Crumbs that the roller throws backward slip under the edge of the suction mouth. Design the strip that stops them and leads them up into it.

Take the floor under the roller's axis as datum. The roller has a radius of 18 mm, with its axis 18 above the floor, and sweeps toward the rear. The mouth's rear edge lies 14 mm behind the axis and is 136 long. Behind it a flat plastic underside, 2.5 above the floor, offers you room to about 24 mm behind the axis.

The whole unit floats and rests on the floor with about 1.6 N, so you must not carry it or brake the robot. You slide over tiles, joints and carpet, wet at times. 50,000 robots a year take one each.

The strip has to touch the floor, yet drag little. It bears on a land only 2 mm wide, from 10 to 12 mm behind the axis; behind that its underside rises to 1 mm.

The front edge is 0.6 high. From there the top climbs to 2.5 mm over 4 mm of length, about 25°, and ends at the lower edge of the mouth, so crumbs can't slip under it. The nearest point stays 2 mm off the roller.

A flat top, 7 mm wide and 1.5 thick, is bonded to the underside. The section is the same over all 136.5 mm, which makes a simple two-part mould. EPDM rubber yields at tile joints and keeps its edge in the wet.

The model, in FreeCAD:

```python
"""Scraper lip. The ramp behind the roller, up which the dirt is swept.

The floor is z = 0 and y runs rearward; the roller's axis lies along x at y = 4, so the brief's distances behind it start there."""

import FreeCAD as App
import Part
from FreeCAD import Vector

ROLLER_Y = 4
GUARD_Z = 2.5
DECK_END, DECK_IDLE = 65, -75.5

section = [(10, 0), (12, 0), (16, 1), (21, 1), (21, GUARD_Z), (14, GUARD_Z), (10, 0.6)]
start, end = DECK_IDLE + 2, DECK_END - 2
points = [Vector(start, ROLLER_Y + y, z) for y, z in section]
lip = Part.Face(Part.makePolygon(points + points[:1])).extrude(Vector(end - start, 0, 0))

result = lip
Part.show(result)
```
